- Grips four cable cores where they leave a robot's hollow joint, so that neither pull nor twist reaches the plug beyond. The joint turns up to 360° either way.
- Cores in one row: two of 2 mm, 2.5 mm either side of the middle, and two of 1 mm, 0.55 mm either side.
- Their plugs are already on, so the cores cannot be threaded through.
- Seat: a metal cone, 12 mm wide at its inner end and 14.5 mm at its outer end, 4 mm long. The outer end lies 0.5 mm below the link's face.
- A flat plate, with a 12 mm hole for the cores, pushes the bush in until it is level with that face.
- 2,000 a year.

Pushing a soft cone into a hard one turns the plate's push into a squeeze on the cores. The bush therefore follows the seat but is 0.8 mm larger in diameter: 12.8 mm to 15.3 mm over 4 mm, with a 0.5 mm rim that brings it level with the face. The four holes are 0.2 mm smaller than their cores, so each core is gripped even before the cone closes.

The cores must go in from the side. One slit, 0.3 mm wide, runs along the row through all four holes and out at one edge. Bent open, the bush takes the cores one after another, and the cone then shuts the slit.

Nitrile rubber is soft enough to close on the thin cores. The bush is pressed in a mould, which forms cone and holes in one step.

The part in OpenSCAD (millimetres):

```openscad
// Cable bush large. Keeps twist and pull off the plug beyond: a flat plate wedges it into a metal cone, where it closes on the cores.
// They are laid in through its slit.

$fn = 96;
eps = 0.01;

HARNESS = [["16 AWG", [2, 2.5]], ["20 AWG", [1.4, 1.8]]];  // a power core's diameter, and its distance from the middle
BUS_CORE = [1, 0.55];
CONE = [12, 14.5];  // diameters of the metal seat
CONE_LENGTH = 4;    // length of the metal seat
CONE_SQUEEZE = 0.4; // what the bush is larger in radius
CORE_SQUEEZE = 0.2; // what its holes are smaller in diameter
SLIT = 0.3;         // width of its slit

gauge = "16 AWG";
power_core = [for (h = HARNESS) if (h[0] == gauge) h[1]][0];

module core_holes() {
    for (core = [power_core, BUS_CORE], side = [-1, 1])
        translate([0, side * core[1], -2 * CONE_LENGTH])
            cylinder(d = core[0] - CORE_SQUEEZE, h = 2 * CONE_LENGTH + eps);
}

module bush_body() {
    foot = CONE[0] / 2 + CONE_SQUEEZE;
    top = CONE[1] / 2 + CONE_SQUEEZE;
    rotate_extrude()
        polygon([
            [0, -CONE_LENGTH - 0.5],
            [foot, -CONE_LENGTH - 0.5],
            [top, -0.5],
            [top, 0],
            [0, 0]
        ]);
}

difference() {
    bush_body();
    core_holes();
    translate([-SLIT / 2, -power_core[1], -2 * CONE_LENGTH])
        cube([SLIT, CONE[1], 4 * CONE_LENGTH]);
}
```
